On a 14 mm square shaft with 0.5 mm chamfered edges, this part keeps a snap cam 52.4 mm away from the flange of a journal. The switch has two such shafts, so 200 a year.

On one of the shafts it has a second job. A pair of gears for hand operation turns freely on it:
- bore 24 mm, length 26.6 mm, next to the journal's flange
- needs about 0.4 mm of end play, and must not wander toward the snap cam
- turns at up to 60°/s, a few times a week at most
- at the lever's full 75 N m, the teeth press it sideways with about 5.6 kN

Grease is applied at assembly only. The part must turn with its shaft.

Spacer and bearing can be one piece if it is made of bearing metal, so I turn it from CuSn12 bronze.

The first 27 mm are 23.94 across: a running fit in the 24 mm gears, and 0.4 longer than they are. A step up to 28 mm then keeps them from wandering. The pressure is 5,600 / (24 x 26.6) = 8.8 MPa, modest for greased bronze at this speed.

A broached square of 14.06 mm slides onto the shaft and makes the sleeve turn with it. At the square's corners over 2 mm of bronze remains under the gears.

The last 12.4 mm are bored out to 21 mm, clear of the shaft's corners, so only 40 mm has to be broached. The ring left there, 21 to 28 mm, bears on the snap cam. The other shaft gets the same sleeve and uses it as a plain spacer.

The model, in build123d:

```python
"""Shaft sleeve. Spaces the snap cam; on the front shaft the idler gears turn on it. Its far end is bored clear of the shaft."""

from build123d import *

PLAY = 0.2
RUNNING, LEAD_IN = 0.06, 0.5  # clearance of running fits, and the chamfer at a fit's mouth
THROUGH = (-2000, 2000)
LEFT, RIGHT, FRONT, BACK, DOWN, UP = (Vector(v) for v in ((-1, 0, 0), (1, 0, 0), (0, -1, 0), (0, 1, 0), (0, 0, -1), (0, 0, 1)))
POLES_LEFT = -137
PLATE_T = 6
HAND_X = -177
MITRE_BACK = 48
MITRE_NOSE = 21.4
SHAFT = 14
SQUARE_R = 0.6
BUSH_D = 24
FLANGE_T = 3.6
A_FACE = POLES_LEFT - PLATE_T
B_FACE = HAND_X - MITRE_BACK - FLANGE_T - 2 * PLAY
SNAP_T = 11
STOP_T = 8
SHAFT_SPACER_T = 7
HUB_R = 14
STOP_X = A_FACE - PLAY - FLANGE_T - STOP_T
SNAP_X = STOP_X - SHAFT_SPACER_T - SNAP_T / 2
SLEEVE_X = (B_FACE + PLAY + FLANGE_T, SNAP_X - SNAP_T / 2)
SLEEVE_SQUARE, SLEEVE_BORE = 40, 21
CUT = Mode.SUBTRACT


def pad(sketch, span, plane=Plane.XY, mode=Mode.ADD, taper=0):
    """Extrudes a sketch, laid on the plane, from the first height above it to the second."""
    body = extrude(sketch, abs(span[1] - span[0]), dir=UP, taper=taper, mode=Mode.PRIVATE)
    add(plane.offset(span[0]) * (body if span[1] > span[0] else body.mirror()), mode=mode)


def circles(points, d):
    with BuildSketch() as s, Locations(*points):
        Circle(d / 2)
    return s.sketch


def rectangles(points, size, radius=0):
    with BuildSketch() as s, Locations(*points):
        RectangleRounded(*size[:2], radius) if radius else Rectangle(*size[:2])
    return s.sketch


def outline(points):
    clockwise = sum(Vector(a).cross(Vector(b)).Z for a, b in zip(points, points[1:] + points[:1])) < 0
    with BuildSketch() as s:
        Polygon(*points[::-1 if clockwise else 1], align=None)
    return s.sketch


def holes(points, d, plane=Plane.XY, span=THROUGH):
    pad(circles(points, d), span, plane, CUT)


def turned(points, mode=Mode.ADD):
    """Revolves an outline of (radius, z) about z."""
    revolve(Plane.XZ * outline(points), Axis.Z, mode=mode)


ORIGIN = [(0, 0)]


def square_size(tight):
    return SHAFT + (-0.03 if tight else RUNNING)


def square_hole(tight=False):
    """Broached, for the 14 mm square shafts."""
    pad(rectangles(ORIGIN, (square_size(tight),) * 2, SQUARE_R), THROUGH, mode=CUT)


BUSH_R = (BUSH_D - RUNNING) / 2
SLEEVE_SEAT, SLEEVE_L = MITRE_BACK - MITRE_NOSE + 2 * PLAY, SLEEVE_X[1] - SLEEVE_X[0]
SLEEVE_OUTLINE = [(0, 0), (BUSH_R - LEAD_IN, 0), (BUSH_R, LEAD_IN), (BUSH_R, SLEEVE_SEAT), (HUB_R, SLEEVE_SEAT), (HUB_R, SLEEVE_L), (0, SLEEVE_L)]

with BuildPart() as p:
    turned(SLEEVE_OUTLINE)
    square_hole()
    holes(ORIGIN, SLEEVE_BORE, span=(SLEEVE_SQUARE, SLEEVE_L))

result = p.part
```
